- Sits between the two side rails at the tip of a toy crane's jib, keeps them apart and carries the hook.
- Datum: the middle between the rails, whose inner faces lie 5.1 mm to each side.
- A pin, 3.6 mm in diameter, runs through rails and spool.
- The hook's eye is 9.6 mm wide with a 10.3 mm bore. It must swing freely and hang plumb by its own weight.
- Load: 0.1 N from the hook.
- Children take it off and refit it, either way round. Dry, no grease.
- 100,000 a year.

The rails set the length at 10.2 mm, which leaves the hook's eye 0.6 mm of side play. The outside is 9.8 mm in diameter, so the eye hangs with 0.5 mm of slack and swings without grease. The bore is 3.7 mm for an easy fit on the pin.

A solid ABS ring of this size would be about 3 mm thick and would sink as it cools. Each end is therefore cored by a ring-shaped groove, which leaves an inner and an outer wall of about 1 mm, joined by a 2 mm web in the middle. At 0.1 N that is plenty.

Both halves are alike, so it fits either way round. The mould parts round the middle, and both ends have 0.3 mm chamfers.

CAD program (build123d, mm):

```python
"""Spool."""

from build123d import *

SLIP = 0.1
LEAD = 0.3
STRUT_T = 10.2
RAIL_Y = STRUT_T / 2
PIN_D = 3.6
SPOOL_D = 9.8

r, bore = SPOOL_D / 2, (PIN_D + SLIP) / 2
with BuildPart() as spool:
    with BuildSketch(Plane.XZ):
        Polygon((bore, 0), (r, 0), (r - 0.1, RAIL_Y - LEAD), (r - 0.1 - LEAD, RAIL_Y), (3.9, RAIL_Y), (3.85, 1), (2.85, 1), (2.8, RAIL_Y),
                (bore + LEAD, RAIL_Y), (bore + 0.05, RAIL_Y - LEAD), align=None)
    revolve()
    mirror(about=Plane.XY)

result = spool.part
```
